- Stops water and dust where a fixed mast tube passes the floor of a camera housing.
- Datum: the mast's axis, on the floor's upper face.
- Tube: 92 mm square with 7 mm corners. Ridges 10 mm wide, 32 mm each side of the middle, stand out to 53 mm in front and behind. Bands 14 mm wide, 30 mm fore and aft of the middle, stand out to 49 mm on the flanks.
- Floor: flat, with a 108 × 107 mm opening around the tube.
- Posts: four, 10 mm across, at 36 mm fore and aft and 68 mm sideways.
- Leads: a flat bundle, 25 mm wide and 4 mm thick, climbs the middle of the tube's front face. Putty will seal round it.
- No movement; spray and jets from below.
- One per robot, 2,400 a year.

The gap around the tube varies from 1 to about 8 mm and has many corners, which a moulded lip would follow only with an expensive tool. Soft closed-cell foam, 4.2 mm thick, is cut flat on a rule die and stuck to the floor.

Its opening repeats the tube's outline, but 2 mm inside it all round. Pushed over the tube, the foam is stretched and presses on every ridge, which also absorbs tolerances.

Outside, it measures 124 × 122 mm with cut corners. That covers the floor by about 8 mm beyond the opening, enough to glue, and stays 2 mm clear of the posts.

At the front, a notch 26 mm wide stands 4.5 mm off the tube's face. The leads lie in it without lifting the foam, and the notch holds the putty around them.

The part in build123d (millimetres):

```python
"""Floor seal. Stuck on the bowl's floor, it hugs the guide tube. The collar's leads are bedded in sealing putty in its notch."""

from math import hypot
from build123d import *

FLOOR_SEAL_GRIP = 2  # the foam on the bowl's floor is cut so much inside the guide tube's outline
GUIDE_SIDE = 92
GUIDE_WALL = 3
GUIDE_PORTS = (96, 64)
GUIDE_LAND = 49
REST_LEG_HOLES = [(-30, -24), (30, -24)]
FOAM_T = 4.2
BOTH = (-1, 1)


def square(a, b=None):
    """The four corners of an a x b pattern."""
    return [(i * a / 2, k * (b or a) / 2) for i in BOTH for k in BOTH]


def mirrored(half):
    """An outline from its half on the plus side of the first coordinate."""
    return [*half, *[(-p[0], *p[1:]) for p in reversed(half) if p[0]]]


def level(z):
    return Plane.XY.offset(z)


def outline(points, plane=Plane.XY):
    """A polygon; a third number rounds that corner."""
    turn = sum(a[0] * b[1] - a[1] * b[0] for a, b in zip(points, [*points[1:], points[0]]))
    with BuildSketch(plane) as sketch:
        Polygon(*[p[:2] for p in (points if turn > 0 else points[::-1])], align=None)
        for p in points:
            if len(p) > 2 and p[2]:
                fillet(sketch.vertices().sort_by_distance((p[0], p[1], 0))[0], p[2])
    return sketch.sketch


def octagon(z, half_x, half_y, cut_x, cut_y, inset=0):
    """A rectangle with cut corners, drawn in by inset."""
    slant = hypot(cut_x, cut_y)
    shrink = 1 - inset * (cut_x + cut_y - slant) / (cut_x * cut_y)
    a, b, u, v = half_x - inset, half_y - inset, cut_x * shrink, cut_y * shrink
    return outline(mirrored([(a - u, -b), (a, v - b), (a, b - v), (a - u, b)]), level(z))


def guide_section():
    with BuildSketch() as section:
        RectangleRounded(GUIDE_SIDE, GUIDE_SIDE, 7)
        with Locations(square(GUIDE_PORTS[0] - 6, GUIDE_PORTS[1])):
            SlotOverall(16, 10)
        with Locations([(u, 0) for u, _ in REST_LEG_HOLES]):
            RectangleRounded(14, 2 * GUIDE_LAND, 1)
        RectangleRounded(GUIDE_SIDE - 2 * GUIDE_WALL, GUIDE_SIDE - 2 * GUIDE_WALL, 4, mode=Mode.SUBTRACT)
        with Locations(square(*GUIDE_PORTS)):
            Circle(2.1, mode=Mode.SUBTRACT)
    return section.sketch


with BuildSketch() as way:
    add(Face(guide_section().face().outer_wire()))
    offset(amount=-FLOOR_SEAL_GRIP)
with BuildSketch() as section:
    add(octagon(0, 62, 61, 12, 12))
    add(way.sketch, mode=Mode.SUBTRACT)
    with Locations((-GUIDE_SIDE / 2, 0)):
        RectangleRounded(9, 26, 1.5, mode=Mode.SUBTRACT)
with BuildPart() as seal:
    extrude(section.sketch, FOAM_T)

result = seal.part
```
